This plate ends a guided lifting member and carries a swivel below it. The datum is the swivel's axis, with x toward the chain. Above sits the 70 x 74 mm member, with four M8 threads at x and y of 17 mm, braced by three angle cleats; each takes two M6 screws 34 mm apart, 62 mm out at the sides and 60 at the back. Below, the swivel's flange has a 70 mm spigot 4 mm high and six M10 threads on a 104 mm circle, reached from above. The chain's lug stands at x = 195 and a 25 mm buffer post at x = 77. A locking plunger, M20 x 1.5, stands at radius 103, at -90 degrees. Two stop lugs, 25 x 20 mm, hang at radius 87, at 14 and 96 degrees. The swivel brings 510 N m, and the chain pulls up to 3.2 kN at x = 205. Forty a year.

The chain's pull bends the plate most. At the outer swivel screws, 45 mm from the axis, the lever is 160 mm and the moment 510 N m. About 140 mm of width remains between the counterbores; at 25 mm thick that gives 35 MPa. So I take 25 mm S235, laser-cut: a disc of 95 mm radius with a tapering arm to x = 205. Small ears carry the plunger and the stop lug that reach past its edge.

The lugs and post are welded on first. Recess, counterbores and threads follow, so they are not pulled out of place.

The member's M8 screws enter from below. Their heads lie 14 mm deep inside the spigot's recess, where the swivel covers them. The M10 screws enter from above, sunk 11 mm, and just clear the member. The recess is 5 mm deep for a 4 mm spigot, so the flange seats on its face. The cleats' six holes are tapped M6.

CAD program (CadQuery, mm):

```python
"""Lift plate."""

import math
import cadquery as cq

CLEAR = {4: 4.5, 5: 5.5, 6: 6.6, 8: 9, 10: 11, 12: 13.5}
BUFFERS = {"Rail": (50, 75, 8, 23), "Carriage": (25, 30, 6, 12), "Lift": (25, 20, 6, 18), "Swivel": (25, 10, 6, 18)}  # diameter, height, thread, stud
SLIDE_X = 70
SLIDE_Y = 74
SLIDE_PORT = 17
LIFT_T = 25
LIFT_R = 95
LIFT_ARM = ((100, 81), (205, 48))
CLEAT_FOOT = 25
PILOT_D = 70
RECESS_H = 5
SINK_D = 14
SINK_H = 14
SHAFT_PCD = 104
SWIVEL_SINK_D, SWIVEL_SINK_H = 18, 11  # the finished swivel is screwed on from above
INDEX_R = 103
PLUNGER_D = 20
PLUNGER_EAR = 17
PEG_D = 16
PEG_R = 82
PEG_ANGLE = 235
STOP_LUG_T = 20
SWING = 120  # degrees to either side of the middle, where the swivel's peg meets the buffer on a stop lug
BOTH = (-1, 1)


def polar(radius, angle):
    return cq.Vector(radius * math.cos(math.radians(angle)), radius * math.sin(math.radians(angle)), 0)


def corners(x, y):
    return [(s * x, t * y) for s in BOTH for t in BOTH]


CLEAT_HOLES = [
    point
    for s in BOTH
    for point in (
        (s * SLIDE_PORT, SLIDE_Y / 2 + CLEAT_FOOT),
        (-SLIDE_X / 2 - CLEAT_FOOT, s * SLIDE_PORT),
        (s * SLIDE_PORT, -SLIDE_Y / 2 - CLEAT_FOOT),
    )
]
PLUNGER_AT = polar(INDEX_R, -90)
SWIVEL_SCREWS = [polar(SHAFT_PCD / 2, 30 + 60 * k) for k in range(6)]
STOP_LUG_AT = polar(PEG_R, PEG_ANGLE - SWING) - polar(PEG_D / 2 + BUFFERS["Swivel"][1] + STOP_LUG_T / 2, PEG_ANGLE - SWING + 90)

plunger_ear = cq.Workplane("XY").pushPoints([PLUNGER_AT]).circle(PLUNGER_EAR).extrude(LIFT_T)
stop_ear = cq.Workplane("XY").pushPoints([STOP_LUG_AT]).circle(STOP_LUG_T + 1).extrude(LIFT_T)

lift = (
    cq.Workplane("XY")
    .moveTo(0, LIFT_R)
    .threePointArc((-LIFT_R, 0), (0, -LIFT_R))
    .polyline([(x, -y) for x, y in LIFT_ARM] + list(reversed(LIFT_ARM)), includeCurrent=True)
    .close()
    .extrude(LIFT_T)
    .edges("|Z")
    .filter(lambda e: e.Center().x > LIFT_R)
    .fillet(8)
    .union(plunger_ear)
    .union(stop_ear)
)
lift = lift.cut(cq.Workplane("XY").circle(PILOT_D / 2).extrude(RECESS_H))
lift = (
    lift.faces("<Z")
    .workplane(origin=(0, 0, 0))
    .pushPoints(corners(SLIDE_PORT, SLIDE_PORT))
    .cboreHole(CLEAR[8], SINK_D, SINK_H)
)
lift = (
    lift.faces(">Z")
    .workplane(origin=(0, 0, LIFT_T))
    .pushPoints(SWIVEL_SCREWS)
    .cboreHole(CLEAR[10], SWIVEL_SINK_D, SWIVEL_SINK_H)
    .pushPoints(CLEAT_HOLES)
    .hole(6)
    .pushPoints([PLUNGER_AT])
    .hole(PLUNGER_D)
)

result = lift
```
